- 60 a year.
- Holds a cable clip on a robot's wrist, where two cables start their coil round the tool flange.
- Datum: centre of the round cap on the wrist's side; x points to the tool flange, heights count from the cap's face.
- Cap: 92 across, 3 thick, held by M3 screws. Two of them, at (28.6, 28.6) and (28.6, -28.6), may hold this part too. A grease plug in the centre must stay free.
- Reducer flange below the part from x = 66 to 74; its top lies 1 mm under the cap's face.
- Tool flange turns from x = 86 outward.
- Clip: for 14 mm of cable, one M4 screw, 2 mm tab. The cables' centre must lie at x = 85, 15 mm from the screw.
- Cable drag: up to 30 N. Indoors.

The clip's screw has to stand at x = 70, out over the reducer, where nothing may be drilled. A flat plate reaches there from two of the cap's own screws, so the wrist needs no new holes. Those two screws must be 4 mm longer, M3 x 12 instead of M3 x 8, to keep their 5 mm of thread in the wrist.

The outline is the shortest one round three points: 5 mm radius at the M3 screws and 8 mm at the clip. It ends at x = 78, clear of the turning flange, and starts at x = 23.6, clear of the grease plug.

The 4 mm thickness comes from the M4 thread, which has no room for a nut with only 1 mm below. Strength isn't the issue: 30 N at the cables gives about 11 MPa at the screws. S235 steel is laser-cut, tapped and zinc plated.

CAD program (FreeCAD, mm):

```python
"""Clip plate."""

import FreeCAD as App
import Part
from FreeCAD import Vector
from math import acos, atan2, cos, degrees, dist, radians, sin

CLEAR = {3: 3.4, 4: 4.5, 5: 5.5, 6: 6.6, 8: 9, 10: 11, 12: 13.5}


def polar(r, angle, centre=(0, 0)):
    return centre[0] + r * cos(radians(angle)), centre[1] + r * sin(radians(angle))


def ring(pcd, count, start=0):
    return [polar(pcd / 2, start + 360 * k / count) for k in range(count)]


def outline(discs):
    """The face inside a string laid anticlockwise round discs (x, y, r); a negative r is a hollow."""
    pairs = list(zip(discs, discs[1:] + discs[:1]))
    normals = [degrees(atan2(b[1] - a[1], b[0] - a[0]) - acos((a[2] - b[2]) / dist(a[:2], b[:2]))) for a, b in pairs]
    edges = []
    for k, (a, b) in enumerate(pairs):
        sweep_angle = (normals[k] - normals[k - 1]) % 360 - 360 * (a[2] < 0)
        arc = [Vector(*polar(a[2], normals[k - 1] + sweep_angle * f, a), 0) for f in (0, 0.5, 1)]
        edges.append(Part.Arc(*arc).toShape())
        edges.append(Part.LineSegment(arc[2], Vector(*polar(b[2], normals[k], b), 0)).toShape())
    return Part.Face(Part.Wire(edges))


def bore(d, depth, at):
    return [Part.makeCylinder(d / 2, depth, Vector(x, y, 0)) for x, y in at]


CLIP_TAB = 15
COIL_X, CLIP_PLATE_THICK = 85, 4  # x of the cables' centre where their coil starts, and the plate's thickness
WRIST_CLIP = (COIL_X - CLIP_TAB, 0)
CLIP_PLATE_SCREWS = [(x, y) for x, y in ring(81, 4, 45) if x > 0]

plate = outline([*((x, y, 5) for x, y in CLIP_PLATE_SCREWS), (*WRIST_CLIP, 8)]).extrude(Vector(0, 0, CLIP_PLATE_THICK))
holes = bore(CLEAR[3], CLIP_PLATE_THICK, CLIP_PLATE_SCREWS) + bore(4, CLIP_PLATE_THICK, [WRIST_CLIP])

result = plate.cut(holes)
Part.show(result)
```
